This part closes the top of a pool cleaner's turbine and aims its water. From the turbine's axis, x rearward and z up: the wheel is 89 mm across in a half bowl of 49.5 mm radius and 22 mm width, open at the frame's deck at z 18.5, with holes for 3.5 mm screws at x ±58. One 3.5 mm stream must fall straight down at x −40, fed by an elbow with a 10 mm spigot, 10 mm long, whose shoulder rests at z 53; a second comes from a separate nozzle, 8 mm across, along a line turned 30° rearward about the axis, with its shoulder 40 mm up the stream from where it touches the 40 mm circle. Supply pressure reaches 1.5 bar, the joints must stay tight in chlorinated water, the body's cover is at about z 80, and 20,000 are made yearly.

Both feeds must be fixed for good and watertight, so I choose PVC, which bonds to PVC fittings with solvent cement. At 1.5 bar the water lifts the elbow with only 0.15 × 80 mm² = 12 N, and two screws hold the cap easily.

A 2.3 mm dome continues the bowl's 49.5 mm radius, which leaves 5 mm round the wheel. On the jets' side it steps outward, so each stream leaves 35 mm from where it strikes and has room to spread.

The vertical jet is moulded straight into the cap under the elbow's socket, which saves a nozzle. The second stream is slanted and would need an angled slide, so its 8.1 mm seat is drilled in a jig. Everything else draws in one direction.

The flange is 2.5 mm thick and 126 mm long, and carries both screw holes.

The part in CadQuery (millimetres):

```python
"""Turbine cap."""

import math
import cadquery as cq

TYRE_D = 175
AXLE_Z = TYRE_D / 2
BOWL_R, BOWL_W = 49.5, 22
JET_RADIUS, JET_GAP, JET_ANGLE, JET_D = 40, 35, 30, 3.5  # both streams touch a circle of JET_RADIUS
ELBOW_SEAT = 53
CAP_SCREW_X = (-58, 58)
DECK_Z = 106
FRAME_WALL = 2.3
CLEAR = 4
FOOT_T = 2.5


def lean(height, degrees=1.0):
    """How far a drafted wall leans over that height."""
    return height * math.tan(math.radians(degrees))


def polar(radius, degrees):
    return radius * math.cos(math.radians(degrees)), radius * math.sin(math.radians(degrees))


def post(d, z0, z1, at, draft=1.0):
    """A round boss or core pin, d across at z1 and thicker toward its root at z0."""
    low, high = min(z0, z1), max(z0, z1)
    base = cq.Workplane(at).workplane(offset=low)
    if draft == 0:
        return base.circle(d / 2).extrude(high - low)
    if z0 < z1:
        return base.circle(d / 2 + lean(high - low, draft)).extrude(high - low, taper=draft)
    return base.circle(d / 2).extrude(high - low, taper=-draft)


def nozzle(angle):
    """Where a jet is aimed from, about the shaft: z runs up the stream from the point where it strikes."""
    (x, z), (dx, dz) = polar(JET_RADIUS, 180 - angle), polar(1, 90 - angle)
    return cq.Plane(origin=(x, 0, z), xDir=(x, 0, z), normal=(dx, 0, dz))


CAP_FOOT = DECK_Z - AXLE_Z
NOZZLE_SEAT = JET_GAP + 5
NOZZLE_D = 8


def turbine_room(grow=0.0):
    """The room under the turbine cap's dome, with a step for each jet."""
    r, half = BOWL_R + grow, BOWL_W / 2 + grow
    jet = nozzle(JET_ANGLE)
    top = NOZZLE_SEAT - FRAME_WALL + grow
    facet = [jet.toWorldCoords((x, 0, top)) for x in (6 + grow, -16)]
    knee = jet.toWorldCoords((6 + grow, 0, top - (10 + 1.5 * grow)))  # the wall runs beside the slanted stream, and leaves it room to spread
    section = (
        cq.Workplane("YZ")
        .polyline([(-half, CAP_FOOT), (half, CAP_FOOT), (half - lean(45), CAP_FOOT + 45), (lean(45) - half, CAP_FOOT + 45)])
        .close()
        .extrude(60, both=True)
    )
    return (
        cq.Workplane("XZ")
        .circle(r)
        .extrude(20, both=True)
        .polyline([(-r - 0.5, CAP_FOOT - 2), (-r, JET_GAP + grow), (0, JET_GAP + grow), (0, CAP_FOOT - 2)])
        .close()
        .extrude(20, both=True)
        .polyline([(p.x, p.z) for p in facet] + [(knee.x - 0.6, JET_GAP), (knee.x, knee.z)])
        .close()
        .extrude(20, both=True)
        .intersect(section)
    )


def turbine_cap_blank():
    foot = (
        cq.Workplane("XY", origin=(0, 0, CAP_FOOT))
        .rect(CAP_SCREW_X[1] - CAP_SCREW_X[0] + 10, BOWL_W + 2 * FRAME_WALL + 1)
        .extrude(FOOT_T)
        .edges("|Z")
        .fillet(10)
        .faces(">Z")
        .workplane(origin=(0, 0, 0))
        .pushPoints([(x, 0) for x in CAP_SCREW_X])
        .hole(CLEAR)
    )
    return (
        turbine_room(FRAME_WALL)
        .union(foot)
        .union(post(14.5, JET_GAP, ELBOW_SEAT, nozzle(0)))
        .cut(turbine_room())
        .cut(post(10.1, ELBOW_SEAT, JET_GAP + FRAME_WALL, nozzle(0), 0.5))
        .cut(post(JET_D, JET_GAP - 1, NOZZLE_SEAT, nozzle(0), 0))
    )


nozzle_hole = (
    cq.Workplane(nozzle(JET_ANGLE))
    .workplane(offset=NOZZLE_SEAT)
    .circle(NOZZLE_D / 2 + 0.05)
    .extrude(-5)
)

result = turbine_cap_blank().cut(nozzle_hole)
```
